This lever turns a photometer's grating: a nut's flat face pushes a 4 mm pin 60 mm from the pivot, each millimetre there is 26.8 nm of wavelength, and a spring of up to 3 N, hooked to a 3 mm grooved pin at 24 mm, keeps the two in contact. The lever is fixed to a 4.95 mm pivot with a flat 2.1 mm from its axis, 0.1 mm under a bearing's end face; the nut's top passes 8.5 mm below that face, and the 4 mm pin must reach 12 mm below it. It swings from 1.9° before the position square to the nut's travel to 44° past it, and at the first end a steel wall, square to that travel, stands 9 mm from the pivot's centre; we make 1,500 instruments a year, for rooms at 5 to 40 °C.

What matters here is the 60 mm between pivot and pin, and a lever that does not bend. I mill it from 6061 aluminium, 75 × 12 × 6 mm.

The spring loads the pin with 3 × 24 / 60 = 1.2 N. Even as a simple cantilever the bar bends only 1.2 × 60³ / (3 × 69,000 × 864) = 0.0015 mm, or 0.04 nm. The 12 mm width leaves 4 mm of metal beside the pin's hole and clears the steel wall by 0.9 mm at the end of the swing. The 6 mm thickness keeps the bar 2.4 mm above the nut.

The hole for the 4 mm pin is 3.98 mm, so the pin presses in without play. The pivot's hole is 5 mm. An M3 set screw from the bar's end bears on the pivot's flat and takes up the 0.05 mm of play to one side. The bar ends 9 mm beyond the pivot, so a 6 mm set screw lies wholly inside.

The part in build123d (millimetres):

```python
"""Sine bar. The pivot's axis is at x = y = 0; z = 0 is the underside, 6.1 mm below the bearing's end face."""

from build123d import *

ADD = Mode.ADD
CUT = Mode.SUBTRACT
PRESS = 0.02  # a hole for a pressed pin is reamed so much under its size
SINE_BAR = 60
SPRING_ARM = 24
BAR_T = 6
BAR_HOLES = [(0, 5), (-SPRING_ARM, 3), (-SINE_BAR, 4 - PRESS)]


def pull(sketch, amount, draft=0, mode=ADD, on=Plane.XY):
    """Extrudes a sketch from a plane; it narrows by the draft on its way."""
    solids = [Solid.extrude(face, (0, 0, amount)) for face in sketch.faces()]
    if draft:
        solids = [s.draft([f for f in s.faces() if abs(f.normal_at().Z) < 0.5], Plane.XY, draft if amount > 0 else -draft) for s in solids]
    add([on * s for s in solids], mode=mode)


def prism(points, z0, z1, draft=0, r=0, grow=0, mode=ADD, on=Plane.XY):
    with BuildSketch() as s:
        Polygon(*points, align=None)
        if grow:
            offset(amount=grow, kind=Kind.INTERSECTION)
        if r:
            fillet(s.vertices(), r)
    pull(s.sketch, z1 - z0, draft, mode, on.offset(z0))


def block(x0, x1, y0, y1, *args, **more):
    prism([(x0, y0), (x1, y0), (x1, y1), (x0, y1)], *args, **more)


def posts(places, d, z0, z1, draft=0, mode=ADD, on=Plane.XY):
    with BuildSketch() as s:
        with Locations(*places):
            Circle(d / 2)
    pull(s.sketch, z1 - z0, draft, mode, on.offset(z0))


def holes(places, d, z0, z1, draft=0, on=Plane.XY):
    posts(places, d, z0, z1, draft, CUT, on)


SIDE = Plane.YZ


def set_screw_hole(z):
    holes([(0, z)], 3, 0, 15, on=SIDE)


with BuildPart() as p:
    block(-SINE_BAR - 6, 9, -6, 6, 0, BAR_T, r=4)
    for x, d in BAR_HOLES:
        holes([(x, 0)], d, 0, BAR_T)
    set_screw_hole(BAR_T / 2)

result = p.part
```
